Wanted: the metal screen round the RJ45 jack of a small network module, which also carries the pull handle. Datum, mm: x rearward from the head's back, y from mid-plane, z from the head's underside.

- Jack: 13.24 wide, z 1.77…13.42, front x −13.5; lugs at its back end at x −0.03, z 8.7…10.9. Its side walls have slots round z 6.5, 2.6 high.
- Plug: 11.68 wide, to be grounded at both sides. Its clip needs 6.3 wide up to z 12.6.
- Handle: 0.9 wire, pivoting at x −15, z 12.95, ends from y ±3.4 outward; 12.5 N forward.
- Base: top z 1.5 as far back as x −4.05, where its walls rise inside the screen, out to y ±6.43, with notches for the jack's lugs at x −1.6…1.5, open upward from z 8.6; slots at x −12.7…−9.8 near y ±5, open below into rebates 0.33 deep that run out to y ±6.
- Neighbouring ports: 14.25 pitch.

The jack goes in from behind, then the handle is fitted, and the base comes last. 300,000 a year.

Screen, plug springs and hinge can all come from one strip, so I use half-hard stainless 304, 0.25 mm, in a progressive die. Wrapped round the jack it is 13.8 mm wide and clears the next port by 0.45.

The wrap closes on one side with a trapezoid flap. Two nibs close its 0.12 mm seam to 0.02 for laser spots.

A tongue in each side reaches through the jack's wall, and its crest presses the plug by about 0.17 mm. Two knuckles curl round the handle's ends. Each takes 6.25 N at 0.625 mm: 3.9 N·mm / 0.0255 mm³ = 153 MPa, low for this strip. Their undersides are cut back to 6.5 mm apart, which leaves the clip its way in.

Hooks go down through the base's slots and fold outward beneath it. Small tabs fold in behind the jack's lugs. Once the jack is in, the tongues are pressed in and the tabs and the brow at the back of the roof are folded. The knuckles are curled once the handle is in, the hooks folded once the base is on.

The model, in FreeCAD:

```python
"""Head shield."""

import FreeCAD as App
import Part
from FreeCAD import Vector
import math

BODY_H = 8.5
UNDER = 2.7
TOP = UNDER + BODY_H
HEAD_W, HEAD_H, FACE, BAND_H = 13.8, 13.7, -13.8, 1.5
BEND_R, SLOT, PLAY = 0.25, 0.4, 0.1  # inside bend radius, width of punched slots, running play a side
JACK_FACE = -13.5
JACK_BACK = -4.1
JACK_Z1 = 13.42
PLUG_H = 6.9
PLUG_Z = 4.2
CLIP_W = 6.3
CLIP_NECK = 4.06
CLIP_Z = PLUG_Z + 8.4
BAIL_X = -15
SHIELD_T, CURL_R, KNUCKLE_Y = 0.25, 0.5, (2.55, 5)
BAIL_Z = HEAD_H - SHIELD_T - CURL_R
CLIP_WAY = CLIP_W / 2 + PLAY  # cheeks and the knuckles' undersides leave the plug's nose and clip this way in
NOTCH_X, SILL_Z, SILL_W, BROW_R = -12.1, 3, 12, 0.9
FLAP_X, FLAP_SLANT, FLAP_Z, SEAM = (-10.7, -1.9), 2.3, 10.9, 0.12
NIB_X, NIB_W, NIB_GAP = (-7.7, -4.9), 0.8, 0.02  # two nibs close the seam under the flap for its laser spots
TONGUE_X, TONGUE_Z, TONGUE_W, TONGUE_IN = (-11.1, -8.4, -3.6), 6.5, 2, (0.65, 1)  # tip, crest, root
TONGUE_R, TONGUE_GAP = 1, 0.7
CLINCH_Z, CLINCH_Y = (9.6, 10.7), 5.7
HOOK_X, HOOK_Y = (-12.6, -10.2), (5, 5.9)  # hooks round the base
SY, S0, S1 = (HEAD_W - SHIELD_T) / 2, BAND_H + SHIELD_T / 2, HEAD_H - SHIELD_T / 2
CORNER = BEND_R + SHIELD_T
SHIELD_X, SHIELD_FLAT = FACE + CORNER, HEAD_W / 2 - CORNER  # where the flat faces end
WRAP = [(-SY, HEAD_H - PLAY), (-SY, S0), (SY, S0), (SY, S1), (-SY, S1), (-SY, FLAP_Z)]
SILL = [(SHIELD_X + SLOT, S0), (FACE + SHIELD_T / 2, S0), (FACE + SHIELD_T / 2, SILL_Z)]
BROW = [(-BROW_R - 2 * SHIELD_T, S1), (-SHIELD_T / 2, S1), (-SHIELD_T / 2, TOP)]
CHEEK = [(SHIELD_X + SLOT, SY), (FACE + SHIELD_T / 2, SY), (FACE + SHIELD_T / 2, CLIP_NECK / 2 + 0.2)]
CHEEK_Z = (PLUG_Z + PLUG_H, HEAD_H - CORNER - 0.1)
CLINCH = [(-1, SY), (SHIELD_T / 2, SY), (SHIELD_T / 2, CLINCH_Y)]
HOOK = [(HOOK_Y[1], S0), (HOOK_Y[0] - SHIELD_T / 2, S0), (HOOK_Y[0] - SHIELD_T / 2, 0.175), (HOOK_Y[1], 0.175)]
HOOK_WINDOW = (HOOK_X[0] - SLOT, HOOK_X[1] + SLOT, 2.4, HOOK_Y[0] + 2 * BEND_R)
TONGUE = [(TONGUE_X[2] + 1, SY), (TONGUE_X[2] - SLOT, SY), (TONGUE_X[1], SY - TONGUE_IN[1]), (TONGUE_X[0], SY - TONGUE_IN[0])]
NIBS = [(x - NIB_W / 2, x + NIB_W / 2, FLAP_Z - 2 * SEAM, FLAP_Z - NIB_GAP) for x in NIB_X]
TONGUE_WINDOW = (TONGUE_X[0] - TONGUE_GAP, TONGUE_X[2], TONGUE_Z - TONGUE_W / 2 - SLOT, TONGUE_Z + TONGUE_W / 2 + SLOT)
FLAP = [(FLAP_X[0], HEAD_H), (FLAP_X[0], HEAD_H - CORNER), (FLAP_X[0] + FLAP_SLANT, FLAP_Z),
        (FLAP_X[1] - FLAP_SLANT, FLAP_Z), (FLAP_X[1], HEAD_H - CORNER), (FLAP_X[1], HEAD_H)]
HEEL = [(JACK_BACK, 0), (JACK_BACK, BAND_H + CORNER), (-0.9, BAND_H + CORNER), (0, UNDER), (0, 0)]


def strip(plane, line, t, r=BEND_R):
    """The section of a strip t thick, bent to the inside radius r, drawn on a plane."""
    points = [Vector(x, y, 0) for x, y in line]
    ways = [(q - p).normalize() for p, q in zip(points, points[1:])]
    normals = [Vector(-w.y, w.x, 0) for w in ways]

    def border(h):
        """One long side: its start, then start, middle and end of each bend, then its end."""
        found = [points[0] + normals[0] * h]
        for i, corner in enumerate(points[1:-1]):
            n0, n1 = normals[i], normals[i + 1]
            bend = math.copysign(r + t / 2, ways[i].cross(ways[i + 1]).z)
            centre = corner + (n0 + n1) * (bend / (1 + n0.dot(n1)))
            found += [centre - n * (bend - h) for n in (n0, (n0 + n1).normalize(), n1)]
        found.append(points[-1] + normals[-1] * h)
        return [plane(p.x, p.y) for p in found]

    left, right = border(t / 2), border(-t / 2)
    section = []
    last = right[0]
    for edge in (left, right[::-1]):
        section.append(Part.makeLine(last, edge[0]))
        for i in range(1, len(edge) - 1, 3):
            section.append(Part.makeLine(edge[i - 1], edge[i]))
            section.append(Part.Arc(edge[i], edge[i + 1], edge[i + 2]).toShape())
        section.append(Part.makeLine(edge[-2], edge[-1]))
        last = edge[-1]
    return Part.Face(Part.Wire(section))


def polygon(plane, points):
    """A flat face by its corners on a plane."""
    return Part.Face(Part.makePolygon([plane(*p) for p in points + points[:1]]))


def block(x0, x1, y0, y1, z0, z1):
    """A box by its faces."""
    return Part.makeBox(
        abs(x1 - x0), abs(y1 - y0), abs(z1 - z0), Vector(min(x0, x1), min(y0, y1), min(z0, z1))
    )


def level(z):
    """The x-y plane at z."""
    return lambda x, y: Vector(x, y, z)


def across(x):
    """The y-z plane at x."""
    return lambda y, z: Vector(x, y, z)


def side(y):
    """The x-z plane at y."""
    return lambda x, z: Vector(x, y, z)


tongue = strip(level(TONGUE_Z - TONGUE_W / 2), TONGUE, SHIELD_T, TONGUE_R).extrude(Vector(0, 0, TONGUE_W))
cheek = (
    strip(level(CHEEK_Z[0]), CHEEK, SHIELD_T)
    .extrude(Vector(0, 0, CHEEK_Z[1] - CHEEK_Z[0]))
    .cut(block(FACE, JACK_FACE, 0, CLIP_WAY, CHEEK_Z[0], CLIP_Z))
)
clinch = strip(level(CLINCH_Z[0]), CLINCH, SHIELD_T).extrude(Vector(0, 0, CLINCH_Z[1] - CLINCH_Z[0]))
hook = strip(across(HOOK_X[0]), HOOK, SHIELD_T).extrude(Vector(HOOK_X[1] - HOOK_X[0], 0, 0))

# curled round the bail's end
curl_out = CURL_R + SHIELD_T
at = side(KNUCKLE_Y[0])
root_top, root_under = at(SHIELD_X + SLOT, HEAD_H), at(SHIELD_X + SLOT, HEAD_H - SHIELD_T)
outer_start, outer_end = at(BAIL_X, HEAD_H), at(BAIL_X + curl_out, BAIL_Z)
inner_start, inner_end = at(BAIL_X + CURL_R, BAIL_Z), at(BAIL_X, BAIL_Z + CURL_R)
knuckle = Part.Face(Part.Wire([
    Part.makeLine(root_top, outer_start),
    Part.Arc(outer_start, at(BAIL_X - curl_out, BAIL_Z), outer_end).toShape(),
    Part.makeLine(outer_end, inner_start),
    Part.Arc(inner_start, at(BAIL_X - CURL_R, BAIL_Z), inner_end).toShape(),
    Part.makeLine(inner_end, root_under),
    Part.makeLine(root_under, root_top),
]))
knuckle = knuckle.extrude(Vector(0, KNUCKLE_Y[1] - KNUCKLE_Y[0], 0)).cut(
    block(BAIL_X - 1, BAIL_X + 1, 0, CLIP_WAY, PLUG_Z, BAIL_Z)
)
# the same on both sides
fittings = tongue.multiFuse([cheek, clinch, hook, knuckle])
fittings = fittings.fuse(fittings.mirror(Vector(0, 0, 0), Vector(0, 1, 0)))

# One wrap round the jack; it closes with a flap in a notch of the near side
shield = strip(across(SHIELD_X), WRAP[:4] + [(-SHIELD_FLAT, S1)], SHIELD_T).extrude(Vector(-SHIELD_X, 0, 0))
notch = polygon(side(-HEAD_W / 2), FLAP).makeOffset2D(SEAM, 2).extrude(Vector(0, SHIELD_T, 0))
for nib in NIBS:
    notch = notch.cut(block(*nib[:2], -HEAD_W / 2, -SHIELD_FLAT, *nib[2:]))
flap = (
    strip(across(FLAP_X[0]), [(0, S1), *WRAP[4:]], SHIELD_T)
    .extrude(Vector(FLAP_X[1] - FLAP_X[0], 0, 0))
    .common(polygon(side(-HEAD_W), FLAP).extrude(Vector(0, HEAD_W, 0)))
)
shield = shield.cut(notch).fuse(flap)

# Openings
shield = (
    shield.cut(polygon(side(-HEAD_W), HEEL).extrude(Vector(0, 2 * HEAD_W, 0)))
    .cut(block(*TONGUE_WINDOW[:2], -HEAD_W, HEAD_W, *TONGUE_WINDOW[2:]))
    .cut(block(-CORNER, 0, -HEAD_W, HEAD_W, CLINCH_Z[0] - SLOT, CLINCH_Z[1] + SLOT))
    .cut(block(FACE, NOTCH_X, -KNUCKLE_Y[0], KNUCKLE_Y[0], JACK_Z1, HEAD_H))
    .cut(block(-BROW_R - SHIELD_T, 0, -SHIELD_FLAT, HEAD_W, HEAD_H - CORNER, HEAD_H))
)
for way in (1, -1):
    shield = shield.cut(block(*HOOK_WINDOW[:2], way * HOOK_WINDOW[2], way * HOOK_WINDOW[3], 0, UNDER))

# Sill before the jack, brow folded down behind it
sill = strip(side(-SILL_W / 2), SILL, SHIELD_T).extrude(Vector(0, SILL_W, 0))
brow = strip(side(-SILL_W / 2), BROW, SHIELD_T, BROW_R).extrude(Vector(0, SILL_W, 0))

result = shield.fuse(sill).fuse(brow).fuse(fittings).removeSplitter()
Part.show(result)
```
